A robot's upper arm consists of two parallel plates, 80 mm between pivots. A servo turns only one of them, the far plate; this piece makes the other follow.

Lengths are measured along the arm from the shoulder pivot:
- The plates are 12 wide and 3 thick, with 16.2 between their inner faces.
- Each has slots of 7.2 x 3.2 on its centre line, at 26 and 62.
- An M3 x 10 screw comes in through the far plate at 36.5, and one through the near plate at 49.
- The servo's horn lies on the far plate's inner face and reaches out to 16.7.
- When the arm folds, its links sweep past the plates' outer faces near the elbow with only 0.2 to spare, so nothing may stand out there beyond 55.
- Torque to pass across: up to 0.15 N m.
- 300 a year. The arm should be as light as it can be, and able to be taken apart.

The web keeps two plates parallel and passes torque from one to the other. A single 3 mm acrylic plate between them does both, for under 3 g. It is laser-cut.

It runs from 21 to 68 along the arm, starting 4.3 beyond the tip of the horn. Two tongues on each side, 7 long, enter the plates' slots. Being 36 apart, they pass 0.15 N m with 0.15 / 0.036 = 4.2 N each. They stand out only 2.7, so their ends stay 0.3 below the plates' outer faces and the forearm can't catch on them.

Each screw pulls on a nut trapped in a T-slot 7.6 deep. Two such slots opposite each other would leave 1 mm of a 16.2 wide web; with the screws at 36.5 and 49 they miss each other. There is also a window of 4 x 8 near the outer end.

CAD program (OpenSCAD, mm):

```openscad
// Upper arm web.

$fn = 96;

T = 3;  // extruded acrylic sheet, 2.85 to 3.15
PLAY = 0.2;  // tab in slot, and link beside link
TAB_LEAD = 0.5;  // lead-in on a tab's corners
CLEAR_D = 3.2;
NUT_AF = 5.5;  // ISO 4032 M3
NUT_H = 2.4;
T_SLOT_DEPTH = 7.6;  // from the plate's shoulder
NUT_DEPTH = 2.8;
EAR_T = 2.5;
HORN_ARM_Z = 15.1;
LEVER_Z = HORN_ARM_Z - T;
TURRET_HALF = 22.5;  // to the inner faces of the sides
WEB_FROM = 21;
WEB_TO = 68;
WEB_TABS = [26, 62];
WEB_TAB_L = 7;
WEB_TAB_SHORT = 0.3;  // so that the folded forearm passes the tabs' ends
WEB_SCREW_FAR = 36.5;
WEB_SCREW_NEAR = 49;
WEB_WINDOW = [61, 4, 8];  // x, length, width
LAYER = T + PLAY;
SERVO_Y = TURRET_HALF + T + EAR_T;
CRANK_Y = LEVER_Z - SERVO_Y;
FAR_ARM_Y = SERVO_Y - HORN_ARM_Z;
NEAR_ARM_Y = CRANK_Y + 3 * LAYER;
WEB_W = FAR_ARM_Y - NEAR_ARM_Y - T;
eps = 0.01;

// Tongue of w x h, with a lead-in at each corner.
module tab(w, h) {
    hull() {
        square([w, h - 2 * TAB_LEAD], center = true);
        square([w - 2 * TAB_LEAD, h], center = true);
    }
}

// Room for an M3 screw and its trapped nut, from a plate's shoulder inward along +x.
module t_slot() {
    translate([-eps, -CLEAR_D / 2])
        square([T_SLOT_DEPTH + eps, CLEAR_D]);
    translate([NUT_DEPTH, -(NUT_AF + PLAY) / 2])
        square([NUT_H + PLAY, NUT_AF + PLAY]);
}

module web() {
    linear_extrude(height = T)
        difference() {
            union() {
                translate([WEB_FROM, -WEB_W / 2])
                    square([WEB_TO - WEB_FROM, WEB_W]);
                for (x = WEB_TABS)
                    translate([x, 0])
                        tab(WEB_TAB_L, WEB_W + 2 * (T - WEB_TAB_SHORT));
            }
            translate([WEB_SCREW_FAR, WEB_W / 2])
                rotate(-90)
                    t_slot();
            translate([WEB_SCREW_NEAR, -WEB_W / 2])
                rotate(90)
                    t_slot();
            translate([WEB_WINDOW[0], 0])
                square([WEB_WINDOW[1], WEB_WINDOW[2]], center = true);
        }
}

web();
```
